In a parallel gripper this link swings a finger in and out, driven by a gear on its front face. One design must serve both sides. Datum: pivot axis, middle of the link's thickness; mm.

- Finger pin: in a bronze bush of 10 outside, 144 from the pivot. The finger's slot is 24.4 wide, centred.
- Pivot: a steel journal or bronze bush of 12 outside, pressed in.
- Gear: its face at +12. Eight M4 screws from behind on a 24 circle, from 22.5°; four 3 mm dowels on a 28 circle, from 45°, standing 5 into the link.
- Fixed wall behind at −13; within 39 of the pivot it lies back at −30, which leaves room for the screws' heads, 4 high.
- A parallel link, 16 wide, comes within 18.6 between centre lines when shut. Its own pivot lies 51.7 from this one, 48 of it along the link when shut.
- Load: 60 N·m about the pivot with 4.2 kN along the link.
- 60 a year; dust and rain.

The parallel link sets the width. At 18.6 between centre lines, with 8 taken by the neighbour, a half width of 8 to 8.5 leaves 2 mm when shut. Strength has to come from thickness, and 24 mm fills the room between gear and wall with 1 mm to spare.

About 23 mm from the pivot, where the bar is at its narrowest, it sees 50 N·m of bending, 48 MPa, and 11 MPa from the push along it. 6061-T6 is ample. Each link is milled from a block.

The root widens to a disc of 37 mm for the screws and dowels, with 12 mm blends into the bar. If the four dowels carry the 60 N·m alone, each takes 1.1 kN and presses on its 5 mm of hole with about 71 MPa. Their holes are blind from the front; the screws' holes go through. Both bores are plain and through, so the same piece takes a journal or a bush.

CAD program (FreeCAD, mm):

```python
"""Outer link."""

import math
import FreeCAD as App
import Part
from FreeCAD import Vector

CLEARANCE = {3: 3.6, 4: 4.5, 5: 5.5, 6: 6.6, 8: 9, 10: 11, 14: 15.5}
SEAT = 0.02  # interference of a dowel or a bearing's seat; the joints' slim bearings take half

SIZE_20_OUT = 24  # output face: bolt circle
SIZE_20_PINS = (3, 10, 28, 5)  # four dowels in the output face: diameter, length, circle, depth in the shaft
GRIP_LINK_L = 144
GRIP_LINK_T = 24
GRIP_PIN = 8
IDLE_PIN = 10

HEAD_R = 18.5
BAR_R = 8
TIP_R = 8.5
FILLET_R = 12


def polar(r, angle):
    return r * math.cos(math.radians(angle)), r * math.sin(math.radians(angle))


def circle_of(pcd, count, start=0):
    return [polar(pcd / 2, start + 360 * k / count) for k in range(count)]


def flipped(p):
    """The same point on the other side of the link."""
    return Vector(-p.x, p.y, p.z)


def drill(shape, z, points, d, depth):
    """Holes into a face."""
    inward = Vector(0, 0, -1 if z > 0 else 1)
    return shape.cut([Part.makeCylinder(d / 2, depth, Vector(x, y, z), inward) for x, y in points])


tip = (0, -GRIP_LINK_L)

# the bar's straight side: its outward normal and its direction toward the tip
lean = math.acos((BAR_R - TIP_R) / GRIP_LINK_L)
normal = Vector(math.sin(lean), -math.cos(lean), 0)
along = Vector(-math.cos(lean), -math.sin(lean), 0)

# the fillet between the head and the bar
reach = HEAD_R + FILLET_R
offset = BAR_R + FILLET_R
center = normal * offset + along * math.sqrt(reach**2 - offset**2)
on_head = center * (HEAD_R / reach)
on_bar = center - normal * FILLET_R
middle = center + ((on_head - center) + (on_bar - center)).normalize() * FILLET_R
bar_end = Vector(*tip, 0) + normal * TIP_R

side = Part.Wire([
    Part.Arc(on_head, Vector(0, HEAD_R, 0), flipped(on_head)).toShape(),
    Part.Arc(flipped(on_head), flipped(middle), flipped(on_bar)).toShape(),
    Part.LineSegment(flipped(on_bar), flipped(bar_end)).toShape(),
    Part.Arc(flipped(bar_end), Vector(0, -GRIP_LINK_L - TIP_R, 0), bar_end).toShape(),
    Part.LineSegment(bar_end, on_bar).toShape(),
    Part.Arc(on_bar, middle, on_head).toShape(),
])
back = -GRIP_LINK_T / 2
link = Part.Face(side).translated(Vector(0, 0, back)).extrude(Vector(0, 0, GRIP_LINK_T))

link = drill(link, back, [(0, 0)], IDLE_PIN + 2, GRIP_LINK_T)
link = drill(link, back, [tip], GRIP_PIN + 2, GRIP_LINK_T)
link = drill(link, back, circle_of(SIZE_20_OUT, 8, 22.5), CLEARANCE[4], GRIP_LINK_T)
link = drill(link, GRIP_LINK_T / 2, circle_of(SIZE_20_PINS[2], 4, 45), SIZE_20_PINS[0] - SEAT, SIZE_20_PINS[3] + 1)

result = link
Part.show(result)
```
